The box at the back of a rental robot's base, 224 mm wide and 132 mm high, is closed by a panel that carries all its sockets, 450 a year. From the foot's centre line and underside, the box has M4 threads at ±104 mm, 14, 68 and 122 mm up. The panel takes two rectangular connectors (66 × 36 mm opening, M4 screws on 83 × 32 mm, 57 mm high over their levers), a 32 mm welding socket with a 6 mm key reaching 18.5 mm from its axis, and a 12 mm gas coupling; inside it holds a circuit board on four M3 spacers 32 × 62 mm apart, a battery clip and an earth screw, both M5. Someone will trip over a cable, so allow a 300 N pull.

One flat sheet of S235, laser-cut, tapped and powder-coated, carries everything. At 6 mm it is thick enough for M4 and M5 threads, so the screws in it need no nuts. Powder insulates and clogs threads, so every thread is plugged before coating, and on the inner face a 12 mm circle is masked round the earth screw, and so is the whole rim that lies on the box: with only spots bare round the box screws, the powder beside them would hold the plate off the box. The box's face must be bare all round too, or a fault could leave the base live.

- The plate is 222 × 126 mm, a little inside the box's edge.
- The rectangular connectors stand above each other in the middle, 66 mm apart, so 9 mm remains between their levers.
- Welding socket and gas coupling sit on one side, board and battery behind the other, so the hot cable stays away from the electronics.
- The socket's hole has a notch for its key, which takes the turn that locks the plug.
- The weakest section runs through both openings: 54 mm of width remains. Taken as a beam of 208 mm span, 300 N makes 15.6 N m and 48 MPa.

The part in CadQuery (millimetres):

```python
"""Connector plate, lying flat: x runs across from the foot's centre line, y up from the foot's underside, and z from the outer face into the box."""

import math
import cadquery as cq

BOX_WIDE = 224
BOX_HIGH = 132
THICK = 6


def grid(wide, high, at=(0, 0)):
    return [(at[0] + a * wide / 2, at[1] + b * high / 2) for a, b in ((-1, -1), (1, -1), (1, 1), (-1, 1))]


BOX_SCREWS = [(y, z) for y in (-104, 104) for z in (14, 68, 122)]


def notched(at, d, wide, reach):
    """A round hole with a key notch on +u."""
    r, mouth = d / 2, math.sqrt((d / 2) ** 2 - (wide / 2) ** 2) + 0.1
    # the notch's mouth runs into the round along tangents
    touch = math.atan2(wide / 2, mouth) + math.acos(r / math.hypot(mouth, wide / 2))
    u, v = r * math.cos(touch), r * math.sin(touch)
    return (
        cq.Workplane("XY", origin=(*at, 0))
        .moveTo(u, v)
        .threePointArc((-r, 0), (u, -v))
        .lineTo(mouth, -wide / 2)
        .lineTo(reach, -wide / 2)
        .lineTo(reach, wide / 2)
        .lineTo(mouth, wide / 2)
        .close()
        .extrude(THICK)
    )


HAN_CUTOUT, HAN_HOLES, HAN_AT = (66, 36), (83, 32), [(0, 35), (0, 101)]  # bulkhead housings of size 10 B, with room for their levers
WELD_SOCKET_AT, WELD_SOCKET_THREAD, GAS_INLET_AT, BATTERY_CLIP_AT, EARTH_AT = (-71, 42), 32, (-71, 84), (68, 43), (-40, 68)
SOCKET_KEY = (6, 18.5)  # wide, and out from the axis: it takes the turn that locks the plug
BOARD_AT = (70, 84)
BOARD_HOLES = (62, 32)
BOARD_POSTS = grid(*BOARD_HOLES[::-1], BOARD_AT)

han_openings = (
    cq.Workplane("XY")
    .pushPoints(HAN_AT)
    .rect(*HAN_CUTOUT)
    .extrude(THICK)
    .edges("|Z")
    .fillet(3)
)

plate = (
    cq.Workplane("XY")
    .center(0, (4 + BOX_HIGH - 2) / 2)
    .rect(BOX_WIDE - 2, BOX_HIGH - 6)
    .extrude(THICK)
    .edges("|Z")
    .fillet(6)
    .cut(han_openings)
    .cut(notched(WELD_SOCKET_AT, WELD_SOCKET_THREAD + 0.3, *[size + 0.3 for size in SOCKET_KEY]))
)

for points, d in (
    (BOX_SCREWS, 4.5),
    ([GAS_INLET_AT], 12.3),
    ([p for at in HAN_AT for p in grid(*HAN_HOLES, at)], 4),
    (BOARD_POSTS, 3),
    ([BATTERY_CLIP_AT, EARTH_AT], 5),
):
    plate = plate.cut(cq.Workplane("XY").pushPoints(points).circle(d / 2).extrude(THICK))

result = plate
```
